- Fixed foot of a six-axis arm. It carries the turning shoulder and houses the first axis's motor. Datum: turning axis; z = 0 on the floor plate; x forward.
- Floor: four M10 on a 175 mm square; 6 mm dowels at y = ±82.
- Reducer: 142 mm flange seated at z = 176, twelve M5 on a 132 mm circle, 118 mm clear below.
- Shoulder underside: z = 212, with a lip seal in a 186 mm seat.
- Motor: 60 mm square, axis at x = −71.5, y = −10, reaching down to z = 9. Its plate bolts up to z = 119 at x = −95 and −58, y = ±49. Motor and belt enter from below.
- Rear connector plate: 131 × 184 mm, at x = −137.
- Bottom plate: 195 × 140 mm, from x = −126 to 69, on a gasket under z = 6, with ten M4.
- Earth wire: M4 from behind, at x = −101.5, y = 55, z = 126. Zero hole: 4 mm, at x = −99, z = 204, below the shoulder's at z = 219.
- Stop: a 16 mm sleeved pin at radius 81 reaches down to z = 183. Free travel ±170°; 3.5 kN normally, up to 17.3 kN in a runaway.
- Tilting moment 333 N m at the arm's second axis, 390 mm up; at least 463 N m at the floor. Oil mist, splashes. 300 a year.

The base must hold a tall motor beside the axis and still give the reducer a stiff seat. A sand casting in A356 forms the column, rear box and foot round one core. Seats are then milled from below, above and behind.

The column is 192 mm across with 4 mm walls, and the box is 132 mm wide with 4.5 mm sides. An 8 mm deck carries the reducer. The 170 × 120 mm opening underneath admits motor and belt.

The foot is 15 mm thick, relieved by 2 mm across its middle and pocketed between the anchors. The arm's mass lies within about 1 m of the second axis, so when that axis starts an upright arm with 333 N m, the arm also pushes back there with at least 333 N. The foot then sees 333 + 333 × 0.39 = 463 N m or more. With the arm over a corner, one anchor carries this: 463 / 0.247 = 1.9 kN or more. An M10 yields only at about 37 kN even in grade 8.8, which leaves room for a far harder push.

The stop lug is 10 mm thick on the pin's track, which leaves 1 mm at ±170°. Taken as a 20 mm wide cantilever, it sees 3.5 kN × 6.5 mm / 333 mm³ = 68 MPa. Its hollow R12 flanks thicken it toward the wall. In a runaway the pin bends and bears on the lug's top edge, 11 mm above its root: 17.3 kN × 11 mm / 333 mm³ = 571 MPa, more than twice the 230 MPa or so at which A356 breaks even in T6. Only the flanks and the wall behind then hold the lug, and no sum here shows that they can. Before release, a cast base must therefore hold a pin that is pressed against that edge with 17.3 kN. Even if it holds, the lug yields and can crack, so it needs a crack check after a runaway, and a cracked base must be replaced.

The part in CadQuery (millimetres):

```python
"""Base."""

import math
import cadquery as cq


def ring(circle, count, first=0, centre=(0, 0)):
    """Points evenly spaced on a circle of that diameter."""
    return [polar(circle / 2, first + 360 * k / count, centre) for k in range(count)]


def polar(radius, angle, centre=(0, 0)):
    return (centre[0] + radius * math.cos(math.radians(angle)), centre[1] + radius * math.sin(math.radians(angle)))


def grid(xs, ys):
    return [(x, y) for x in xs for y in ys]


def both(size, middle=0):
    return (middle - size, middle + size)


def rounded(xs, ys, r):
    """A rectangle with round corners."""
    middle = (sum(xs) / 2, sum(ys) / 2)
    return cq.Sketch().push([middle]).rect(xs[1] - xs[0], ys[1] - ys[0]).reset().vertices().fillet(r)


WALL, DRAFT = 4, 1  # castings
LEAD_IN = 0.5
HEAVY_WALL = 4.5  # the sides of the rear box
FACE_STOCK = 3
THREAD = {3: 0.5, 4: 0.7, 5: 0.8, 6: 1, 8: 1.25, 10: 1.5}  # coarse pitches
CLEAR = {3: 3.4, 4: 4.5, 5: 5.5, 6: 6.6, 8: 9, 10: 11}  # ISO 273 medium
DRILL_POINT = 140
MARK_W, MARK_H = 14, 3  # lugs for the zero holes
ZERO_D, ZERO_DEPTH = 4, 5  # a reamed hole on each side of every joint: an axis is mastered with a gauge in both
J1_UNIT = {"flange": 142, "nose": 18, "thick": 20, "outer": 132, "count": 12, "screw": 5}
EARTH_DEPTH = 8.5
COLUMN_R, BASE_H = 96, 211
FOOT, FOOT_T, FOOT_R, FOOT_COVE = 104, 15, 16, 5
ANCHORS, ANCHOR_SEAT = grid(both(87.5), both(87.5)), 12  # M10 on a 175 square
FOOT_RELIEF, RELIEF_H = rounded(both(65), both(FOOT + 14), 11), 2  # the foot stands on its rear corners and along its front
DOWELS = grid([0], both(82))
BOX_X, BOX_W, BOX_H, BOX_R = -137, 66, 191, 7
FLOOR_Z, RECESS_Z = 12, 6
BOTTOM_OPENING = rounded((-112, 58), both(60), 20)
BOTTOM_RECESS = rounded((-155, 70.5), both(71.5), 11)
BOTTOM_SCREWS = grid((-55, 0), both(64)) + grid([-116], both(50)) + grid([54], both(59)) + grid((-119, 63), [0])
LIP_SEAT = 186
LIP_SUNK = 4
J1_FACE = 214  # where the shoulder sits on the reducer
DECK_Z, DECK_T, DECK_HOLE = J1_FACE - J1_UNIT["nose"] - J1_UNIT["thick"], 8, 118
COLUMN_MOUTH, MOUTH_H = 183, 8  # the column's rim is thicker, and gives the lip seal its shoulder
FOOT_POCKETS = [rounded(xs, ys, 6) for xs in ((-60, -9), (9, 60)) for ys in ((-99, -76), (76, 99))] + [rounded((75, 99), both(58), 6)]  # between the anchors, from below
FOOT_POCKET_Z = 8
STOP_R = 81
STOP_LUG = 10
STOP_LUG_Z = 192
STOP_FLANK_R, STOP_COVE = 12, 2  # the lug is thinnest on the pin's track; its hollow flanks run out into the wall and the plinth
J1_PLATE_Z = 119
J1_POSTS, LEDGE_Z = grid((-95, -58), both(49)), (121, 131)
PLATE_SCREWS = grid(both(58), (15, 181)) + [(-58, 98)]
BASE_EARTH, BASE_EARTH_X = (55, 126), -101.5  # on a ledge of the motor plate
AIR = 3  # a cut starts so far above its top
SPARE = 3  # a blind thread is drilled its spare pitches deeper than it is tapped


def prism(plane, levels, *outlines):
    """Outlines drawn out along the normal of a plane from the first level to the second."""
    return cq.Workplane(plane).workplane(offset=levels[0]).placeSketch(*outlines).extrude(levels[1] - levels[0])


def rods(points, d, levels):
    return cq.Workplane("XY").workplane(offset=levels[0]).pushPoints(points).circle(d / 2).extrude(levels[1] - levels[0])


def drafted(outline, half, edge=0):
    """A side outline drawn out both ways from the parting at y = 0."""
    body = cq.Workplane("XZ").placeSketch(outline).extrude(half, taper=DRAFT)
    if edge:
        body = body.faces("<Y").edges().fillet(edge)
    return body.mirror("XZ", union=True)


def turned(points):
    """A round piece from its half section (radius, z)."""
    return cq.Workplane("XZ").polyline(points).close().revolve(360, (0, 0, 0), (0, 1, 0))


def drilled(d, depth):
    """What a blind drill takes away, going up from the origin."""
    point = d / 2 / math.tan(math.radians(DRILL_POINT / 2))
    return turned([(0, 0), (d / 2, 0), (d / 2, depth), (0, depth + point)])


def tapped(d, depth):
    """What a blind thread takes away, going up from the origin."""
    pitch = THREAD[d]
    return drilled(d - pitch, depth + SPARE * pitch).union(rods([(0, 0)], d, (0, depth)))


def forward(tool):
    """Turns a tool that goes up so that it goes in from the rear."""
    return tool.rotate((0, 0, 0), (0, 1, 0), 90)


def base_skin():
    # the corners are notched first, so that the end edges round off cleanly
    foot = (
        drafted(rounded(both(FOOT + 1), (-FACE_STOCK - 1, FOOT_T), 3), FOOT)
        .cut(cq.Workplane("XY").rarray(2 * (FOOT + 7), 2 * (FOOT + 6), 2, 2).box(20, 20, 60))
        .edges("|X")
        .edges("<Y or >Y")
        .fillet(2.5)
        .intersect(prism("XY", (-10, 20), rounded(both(FOOT + 1.5), both(FOOT + 1), FOOT_R + 1)))
    )

    # the column runs into the foot with a cove
    toe, heel = (COLUMN_R + FOOT_COVE, FOOT_T - 2), (COLUMN_R, FOOT_T - 2 + FOOT_COVE)
    column = (
        cq.Workplane("XZ")
        .moveTo(*heel)
        .lineTo(COLUMN_R, BASE_H + 10)
        .lineTo(0, BASE_H + 10)
        .lineTo(0, 5)
        .lineTo(toe[0], 5)
        .lineTo(*toe)
        .threePointArc(polar(FOOT_COVE, 225, (toe[0], heel[1])), heel)
        .close()
        .revolve(360, (0, 0, 0), (0, 1, 0))
    )
    mark = drafted(rounded((-COLUMN_R - MARK_H, 4 - COLUMN_R), (BOX_H - 10, BASE_H + 10), 3), MARK_W / 2)
    rear_box = drafted(rounded((BOX_X - 20, -50), (RECESS_Z - FACE_STOCK, BOX_H), BOX_R + 2), BOX_W, BOX_R)

    # standing face, top of the column and seat of the connector plate
    faced = cq.Workplane("XY", origin=(BOX_X, 0, 0)).box(300, 300, BASE_H, centered=(False, True, False))
    return column.union(mark).union(foot).union(rear_box).intersect(faced)


def base_room():
    inner, seat = 2 * (COLUMN_R - WALL), J1_UNIT["flange"] / 2
    under, box = DECK_Z - DECK_T, BOX_W - HEAVY_WALL
    well = [
        (0, under - 1),
        (DECK_HOLE / 2, under - 1),
        (DECK_HOLE / 2, DECK_Z),
        (seat, DECK_Z),  # seat of the J1 reducer
        (seat, DECK_Z + 5 - LEAD_IN),
        (seat + LEAD_IN, DECK_Z + 5),
        (seat + 3, DECK_Z + 5),
        (seat + 5, DECK_Z),
        (inner / 2 - 2, DECK_Z),
        (inner / 2, DECK_Z + 2),
        (inner / 2, BASE_H - MOUTH_H - 2),
        (COLUMN_MOUTH / 2, BASE_H - MOUTH_H),
        (COLUMN_MOUTH / 2, BASE_H - LIP_SUNK),
        (LIP_SEAT / 2, BASE_H - LIP_SUNK),  # seat of the lip seal
        (LIP_SEAT / 2, BASE_H + 8),
        (0, BASE_H + 8),
    ]
    room = (
        prism("YZ", (BOX_X - 6, -60), rounded(both(box), (FLOOR_Z, BOX_H - WALL - 1), 4))
        .cut(rods([(0, 0)], 2 * COLUMN_R, (under, BASE_H)))
        .union(rods([(0, 0)], inner, (FLOOR_Z, under)).faces("<Z or >Z").edges().fillet(4))
        .union(prism("XY", (-8, FLOOR_Z + 5), BOTTOM_OPENING))
        .union(turned(well))
    )

    # the stop's lug, on a plinth
    spread = math.degrees(math.asin((STOP_LUG / 2 + STOP_FLANK_R) / STOP_R))
    flanks = (
        rods([polar(STOP_R, angle) for angle in both(spread, 180)], 2 * STOP_FLANK_R, (DECK_Z + 5, STOP_LUG_Z))
        .faces("<Z")
        .edges()
        .fillet(STOP_COVE)
    )
    lug = (
        cq.Workplane("XY", origin=(-inner / 2 - 1, 0, under))
        .box(inner / 2 + 1 - seat - 2, 4 * STOP_LUG, STOP_LUG_Z - under, centered=(False, True, False))
        .cut(flanks)
    )
    room = room.cut(lug)

    for y, z in PLATE_SCREWS:  # bosses behind the connector plate
        room = room.cut(prism("YZ", (BOX_X - 7, BOX_X + 15), rounded(both(6, y + math.copysign(1, y)), both(6, z), 5)))
    for x, y in J1_POSTS:  # ledges that carry the motor plate
        ledge = rounded(both(8, x), sorted((y - math.copysign(7, y), y + math.copysign(24, y))), 6)
        room = room.cut(prism("XY", LEDGE_Z, ledge))
    return room.cut(rods(J1_POSTS, 12, (J1_PLATE_Z, J1_PLATE_Z + 4)))


def make_base():
    base = base_skin().cut(base_room())

    # from below
    base = (
        base.cut(prism("XY", (-1, RECESS_Z), BOTTOM_RECESS))  # recess for the bottom plate
        .cut(prism("XY", (-1, RELIEF_H), FOOT_RELIEF))  # relief between the corners
        .cut(prism("XY", (-1, FOOT_POCKET_Z), *FOOT_POCKETS))
        .cut(rods(ANCHORS, CLEAR[10], (0, FOOT_T)))  # anchor holes
        .cut(rods(BOTTOM_SCREWS, 4, (RECESS_Z, FLOOR_Z + 0.5)))  # bottom plate
        .cut(rods(J1_POSTS, 4, (J1_PLATE_Z, LEDGE_Z[1])))  # motor plate
    )
    for x, y in DOWELS:
        base = base.cut(drilled(6, 8.5 - RELIEF_H).translate((x, y, RELIEF_H)))

    # from above
    reducer_screws = ring(J1_UNIT["outer"], J1_UNIT["count"], 180 / J1_UNIT["count"])
    base = (
        base.cut(rods(ANCHORS, 20, (ANCHOR_SEAT, FOOT_T + AIR)))  # spot faces of the anchors
        .cut(rods(reducer_screws, J1_UNIT["screw"], (DECK_Z - DECK_T, DECK_Z)))  # J1 reducer
    )

    # from the rear
    earth_seat = cq.Workplane("YZ", origin=(BASE_EARTH_X - AIR, 0, 0)).center(*BASE_EARTH).circle(11 / 2).extrude(AIR)
    base = (
        base.cut(earth_seat)
        .cut(forward(tapped(4, EARTH_DEPTH)).translate((BASE_EARTH_X, *BASE_EARTH)))  # earth lug
        .cut(forward(drilled(ZERO_D, ZERO_DEPTH)).translate((-COLUMN_R - MARK_H, 0, BASE_H - MARK_W / 2)))  # zero hole of J1
    )
    for y, z in PLATE_SCREWS:  # connector plate
        base = base.cut(forward(tapped(4, 9)).translate((BOX_X, y, z)))
    return base


result = make_base()
```
